- Carries an alternator's magnet rotor between two bearings, with a belt pulley in front and a fan wheel behind. 20,000 a year.
- Positions in mm from the front bearing's rear face, rearward positive.
- Pulley and cooling fan: 17 bores, −53 to −33.8; 5 × 5 × 14 key centred at −41. An M16 × 1.5 nut at 50 N m clamps them through a spacer against the front bearing's inner ring.
- Bearings: 6203 from −12 to 0, 6202 from 64 to 75; inner rings 24.4 and 21.4 outside.
- Rotor core: 21 bore, 14.5 to 48.5, pressed on from the front.
- Rear wheel: 15 bore, 102 to 122.5; equal key centred at 110.5; M12 × 1.25 nut at 25 N m, through a spacer.
- Belt pull 500 N at −48.5; torque 8 N m; 6,000 rpm, 7,200 at overspeed.
- An assembly fixture holds both shaft ends on centre against the magnets' pull.

Belt pull bends the shaft most at the front bearing's centre: 500 N × 42.5 mm = 21 N m, or 44 MPa in 17 mm. The rear nut's clamp, 25 / (0.2 × 0.012) = 10,400 N, puts 133 MPa in the 10 mm thread relief. C45 carries both, and it turns, mills and grinds well.

Seats step down from a 24 mm collar towards both ends, so every part goes on from its own side. The rotor core passes a 20.8 mm length, grips a 21.08 mm knurl and stops at the collar. The 20.8 mm shoulders stay below the outsides of both inner rings, so they touch nothing that stands still.

Bearing seats are ground to 17.01 and 15.01 mm. Outboard, the shaft is 0.04 mm under the bore, so bearings slide on up to their seats. Both keyseats face one way, for one milling setup. The 60° centres serve turning, grinding and the assembly fixture.

The model, in CadQuery:

```python
"""Shaft, drawn about Z, which runs rearward; the front bearing's rear face, the brief's zero, lies at z = 17."""

from math import radians, tan
import cadquery as cq

FRONT_BEARING, FRONT_BEARING_Z = (17, 40, 12, 24.4), 5
REAR_BEARING = (15, 35, 11, 21.4)
REAR_BEARING_Z = 81
PLATE_Z = FRONT_BEARING_Z + FRONT_BEARING[2]
STACK_Z = 31.5
STACK = 34
SHAFT_FRONT, SHAFT_REAR, SHAFT_D, KNURL_GRIP = -54.5, 150, 21, 0.08  # knurls are drawn plain
COLLAR_D, COLLAR_L, STEP_CHAMFER = 24, 4, 0.7  # the rotor core is pressed up to the collar
FRONT_THREAD, FRONT_RELIEF = (16, 1.5), (13.7, -36.5, -33.5)  # M16 x 1.5; relief: diameter, from, to
REAR_THREAD, REAR_RELIEF = (12, 1.25), (10, 137, 139.5)  # M12 x 1.25
SEAT_GRIP, SLIP = 0.01, 0.04  # bearing seats m5; what slides on has its play off the shaft
KEY_W = 5
KEY_L = 14
KEY_IN_SHAFT = 3
KEYSEATS = (FRONT_BEARING[0] / 2 - KEY_IN_SHAFT, -24), (REAR_BEARING[0] / 2 - KEY_IN_SHAFT, 127.5)  # floor, middle


def slope(angle):
    return tan(radians(angle))


def turned(*points):
    """The solid of revolution of an (r, z) section."""
    return cq.Workplane("XZ").polyline(points).close().revolve(360, (0, 0, 0), (0, 1, 0))


CENTRE_D = 5
SHAFT_STEPS = [  # diameter, and the z at which it ends
    (FRONT_THREAD[0], FRONT_RELIEF[1]), (FRONT_RELIEF[0], FRONT_RELIEF[2]), (FRONT_BEARING[0] - SLIP, FRONT_BEARING_Z - 1),
    (FRONT_BEARING[0] + SEAT_GRIP, PLATE_Z), (SHAFT_D - 0.2, STACK_Z), (SHAFT_D + KNURL_GRIP, STACK_Z + STACK), (COLLAR_D, STACK_Z + STACK + COLLAR_L),
    (SHAFT_D - 0.2, REAR_BEARING_Z), (REAR_BEARING[0] + SEAT_GRIP, REAR_BEARING_Z + REAR_BEARING[2] + 1), (REAR_BEARING[0] - SLIP, REAR_RELIEF[1]),
    (REAR_RELIEF[0], REAR_RELIEF[2]), (REAR_THREAD[0], SHAFT_REAR)]

starts = [SHAFT_FRONT] + [z for _, z in SHAFT_STEPS]
shaft = turned((0, SHAFT_FRONT), *[(d / 2, z) for (d, end), start in zip(SHAFT_STEPS, starts) for z in (start, end)], (0, SHAFT_REAR))
shaft = shaft.faces("<Z or >Z").edges().chamfer(1)
for z in (FRONT_RELIEF[2], REAR_RELIEF[1]):
    rims = shaft.edges("%CIRCLE").filter(lambda e: abs(e.Center().z - z) < 0.1)
    shaft = rims.sort(lambda e: e.radius())[-1].chamfer(STEP_CHAMFER)
for z, way in ((SHAFT_FRONT, 1), (SHAFT_REAR, -1)):  # 60 degree centres
    shaft = shaft.cut(turned((0, z), (CENTRE_D / 2, z), (0, z + way * CENTRE_D / 2 * slope(60))))
for floor, z in KEYSEATS:
    shaft = shaft.cut(cq.Workplane("YZ", origin=(floor, 0, z)).slot2D(KEY_L, KEY_W, 90).extrude(KEY_W))

result = shaft
```
